Camera masts and sensor brackets need a place to clamp along the top of a small robot, anywhere along its length.

Requirements, measured from the middle of the part, on the deck's surface:
- Takes 20-series slot nuts through a 6.2 mm slot facing up.
- Bolts to a 1.5 mm deck with two M3 screws, 21 mm forward and 47.5 mm rearward of the middle, with nuts below.
- At each end a cap plugs into the slot. The cap's own deck bolt is 77.8 mm from the middle and 5.3 mm beyond the part's end.
- Screw heads on the deck come within 10.25 mm of the centreline on one side; a tyre runs 14 mm away on the other.
- Students lift the loaded robot, 10.4 N, by a bracket at either end.
- 3,000 a year, with no budget for tooling.

Slot nuts need lips to pull against, so the section has an undercut. A 20 x 10 mm extrusion in 6063-T6 has it already, and each part is then only a saw cut and two holes drilled in a jig. Its 10 mm half width clears the deck's screw heads by 0.25 mm. The caps' bolts set the length at 145 mm.

The 3.2 mm holes go through the slot's floor. An M3 cap head, 5.5 mm across, drops through the 6.2 mm mouth and sits on that floor, below the lips. The cost is that a nut can't slide past a head, so nuts go into the right stretch before the screws and caps are fitted.

The worst lift is at the front end, 51.5 mm from the nearest screw: 10.4 x 51.5 = 536 N·mm. Taking only the 3.8 mm floor, less the screw hole and the two lengthwise voids, the stress is 22 MPa. Deburring and black anodising finish it.

The part in build123d (millimetres):

```python
"""Rail."""

from build123d import *

M3_HOLE = 3.2
SIDES = (-1, 1)
RAIL_L = 145
RAIL_W = 20
RAIL_T = 10
SLOT_W, SLOT_FLOOR, SLOT_LIP, SLOT_ROOM, SLOT_KNEE = 6.2, 3.8, 8.2, 11, 6.6
RAIL_VOID_D, RAIL_VOID_AT = 3.3, (7, 3)
RAIL_SCREW_XS = (-21, 47.5)
ON_BASE = (Align.CENTER, Align.CENTER, Align.MIN)


def rail_section():
    """X across the rail, Y its height."""
    neck, room = SLOT_W / 2, SLOT_ROOM / 2
    half = [(0.7, SLOT_FLOOR), (1, SLOT_FLOOR - 0.3), (1.3, SLOT_FLOOR), (neck, SLOT_FLOOR), (room, SLOT_KNEE), (room, SLOT_LIP), (neck, SLOT_LIP),
            (neck, RAIL_T - 0.6), (neck + 0.6, RAIL_T - 0.6), (neck + 0.6, RAIL_T)]
    with BuildSketch(mode=Mode.PRIVATE) as section:
        RectangleRounded(RAIL_W, RAIL_T, 1.2, align=(Align.CENTER, Align.MIN))
        Polygon(*half, *[(-x, y) for x, y in reversed(half)], align=None, mode=Mode.SUBTRACT)
        fillet([v for v in section.vertices() if abs(abs(v.X) - room) < 0.01], 0.5)
        with Locations(*[(s * RAIL_VOID_AT[0], RAIL_VOID_AT[1]) for s in SIDES]):
            Circle(RAIL_VOID_D / 2, mode=Mode.SUBTRACT)
    return section.sketch


with BuildPart() as rail:
    extrude(Plane.YZ * rail_section(), RAIL_L / 2, both=True)
    with Locations(*[(x, 0, 0) for x in RAIL_SCREW_XS]):
        Cylinder(M3_HOLE / 2, SLOT_KNEE, align=ON_BASE, mode=Mode.SUBTRACT)

result = rail.part
```
